- Job: one insulating layer inside a closed quartz drum, lying across the flow of heat.
- The drum's bore is 194 mm and hardly grows when hot.
- Seven layers of equal thickness share 81 mm between the drum's flat ends, so each has 11.6 mm. The neighbours above and below are soft.
- It must stay put by itself while its half of the drum is turned over, and leave no gap at the wall, cold or hot.
- It sees up to 1100 °C, oxygen and vacuum, and must give off no fumes.
- The drum is glass: the layer may press on it only lightly.
- 800 a year.

Needled alumina felt without binder bears the heat and the oxygen, and has nothing in it to burn off. It is soft, so the fit can come from squeezing and not from accuracy.

The disc is cut at 196 mm, 1 mm oversize all round in the 194 mm bore. That grip holds it without adhesive when the half drum is turned over. At 1100 °C it outgrows the quartz by about 8e-6 x 1080 x 97 = 0.8 mm on the radius, and the felt yields to that where a rigid board would push on the glass.

Its thickness is 13 mm for a share of 11.6 mm, so the stack stays tight when cold. At 100 kg/m³ a disc weighs 39 g. The plain round outline is cut from blanket of one stock thickness, with no tooling.

The part in OpenSCAD (millimetres):

```openscad
// Fibre disc.

$fn = 192;

BODY_D = 200;  // outside of the quartz drum
WALL = 3;
BORE_R = BODY_D / 2 - WALL;
BLANKET_T = 13;
DISC_D = 2 * BORE_R + 2;  // grips the wall

cylinder(d = DISC_D, h = BLANKET_T);
```
